- The face of a sprung foot that slides over foam board and carpet round an oscillating blade. It presses with up to 8 N and mustn't mark the sheet.
- Datum: the lower face of the foot's metal cup, on its axis. The cup is 39.5 mm across and has an M36 × 1 thread, 7.7 mm deep. Everything must pass a 40 mm bore.
- With the foot out, the blade's tip comes to 6.5 mm below datum and must stay covered.
- With the foot pushed home, the tip must reach 11 mm below the sole. It is then at least 20.9 mm below datum.
- Also with the foot home, a nose 29 mm across comes to 2.5 mm below datum, the blade's socket, 13.5 mm across, to 3.5 mm below, and a barrel 33.9 mm across to 8.5 mm above it.
- The blade is 5.5 mm wide, in a 6 mm holder.
- 800 a year, no moulds.

The sole rubs on soft sheet, so it is acetal: it slides well and turns from bar without a mould. It screws into the cup and can be replaced when worn.

Its face lies 8 mm below the cup. That covers the blade's tip by 1.5 mm with the foot out, and leaves about 13 mm of reach with it home. The outer edge is rounded 3 mm so that it rides over seams. The flat ring left, from 14 to 33.5 mm across, presses with 8 N / 727 mm² = 11 kPa.

The blade's hole is 12 mm, with a 1 mm chamfer below. The floor round it is 3.5 mm thick, which stays 2 mm clear of the nose and 1 mm clear of the blade's socket. Above the floor a 30.5 mm bore takes the nose in.

The threaded spigot is 7.5 mm high, 1 mm short of the barrel. A relief groove at its root lets the sole seat flat on the cup.

CAD program (CadQuery, mm):

```python
"""Sole. z = 0 is its lower face; the brief's datum, the lower face of the cup, lies at z = 8."""

import cadquery as cq

SOLE_H = 8
SOLE_R = 3
FOOT_D = 39.5
SOLE_THREAD = 36
SOLE_SPIGOT = 7.5
SOLE_FLOOR = 3.5
SOLE_ROOM_D = 30.5
SOLE_HOLE = 12
SOLE_OUT = [(FOOT_D, 0), (FOOT_D, SOLE_H), (SOLE_THREAD, SOLE_H), (SOLE_THREAD, SOLE_H + SOLE_SPIGOT - 0.6), (SOLE_THREAD - 1.2, SOLE_H + SOLE_SPIGOT)]
SOLE_IN = [(SOLE_HOLE + 2, 0), (SOLE_HOLE, 1), (SOLE_HOLE, SOLE_FLOOR), (SOLE_ROOM_D, SOLE_FLOOR), (SOLE_ROOM_D, SOLE_H + SOLE_SPIGOT)]
SOLE_RELIEF = (SOLE_THREAD - 1.5, SOLE_H, SOLE_H + 1.5)


def half_section(outside, inside):
    """The half section of a turned piece."""
    points = [(d / 2, z) for d, z in [*outside, *inside[::-1]]]
    return cq.Workplane("XZ").polyline(points).close()


def band(d, start, end, other):
    """The ring of a groove of that diameter, open toward the other diameter."""
    return cq.Workplane("XY", origin=(0, 0, start)).circle(other / 2).circle(d / 2).extrude(end - start)


sole = (
    half_section(SOLE_OUT, SOLE_IN)
    .revolve(360, (0, 0, 0), (0, 1, 0))
    .faces("<Z")
    .edges(cq.selectors.RadiusNthSelector(-1))
    .fillet(SOLE_R)
    .cut(band(*SOLE_RELIEF, FOOT_D))
)

result = sole
```
